- Turns with a wheel shaft and keeps mud and water jets off the rubber shaft seal behind it.
- Datum: outer face of the fixed bearing flange, outward positive, mm.
- A fixed round nose, 78 diameter, stands out from 0 to 6; the seal sits inside it.
- The shaft has a step at 8, from 36.5 down to 33.95 diameter. The 33.95 size runs from 8 to 20.
- Four fixed bolt heads stand 5.5 high on the flange, all outside a 92.5 diameter circle.
- Speed 47 rpm in either direction; no load but mud and its own weight.
- Must come off for a seal change.
- 400 a year, outdoors and in fertiliser damp.

A rubbing cover would wear, so I let a skirt overlap the fixed nose without touching. The shield is turned from 6061 bar and anodised, which suits a light round piece in damp fertiliser air.

The skirt is 81 mm inside, giving 1.5 mm all round the 78 mm nose. It overlaps the nose by 5 mm and stops 1 mm short of the flange, so mud has to turn twice to reach the seal. Its 86 mm outside passes the bolt heads with 3.25 mm to spare.

The disc is 3 mm thick. A boss 46 mm across and 12 mm long fills the shaft's 33.95 mm seat and keeps the disc square. The 34 mm bore stops against the shaft's step, which sets the running gap without measuring. One M4 set screw through the 6 mm boss wall holds it, and is all that must be loosened once the wheel is off.

CAD program (build123d, mm):

```python
"""Mud shield. z = 0 lies on the shaft's step, 8 mm out from the bearing flange's outer face; z points outward."""

from build123d import *

SHAFT_BODY = 34
UP = (Align.CENTER, Align.CENTER, Align.MIN)


def revolved(*points):
    """A body turned about Z from its half section (r, z)."""
    with BuildPart() as part:
        with BuildSketch(Plane.XZ):
            with BuildLine():
                Polyline(*points, close=True)
            make_face()
        revolve(axis=Axis.Z)
    return part.part


SHIELD_L, SHIELD_D, SHIELD_BOSS, SHIELD_SCREW_Z = 12, 86, 46, 8
SHIELD_SKIRT, SHIELD_LIP = 7, 2.5

b, s, r = SHAFT_BODY / 2, SHIELD_BOSS / 2, SHIELD_D / 2
with BuildPart() as shield:
    add(revolved((b, 0.5), (b + 0.5, 0), (r - SHIELD_LIP, 0), (r - SHIELD_LIP, -SHIELD_SKIRT), (r, -SHIELD_SKIRT), (r, 2), (r - 1, 3), (s + 1, 3), (s, 4), (s, SHIELD_L), (b, SHIELD_L)))
    with Locations(Location((0, 0, SHIELD_SCREW_Z), (0, 90, 0))):
        Cylinder(2, s + 1, align=UP, mode=Mode.SUBTRACT)  # M4 set screw

result = shield.part
```
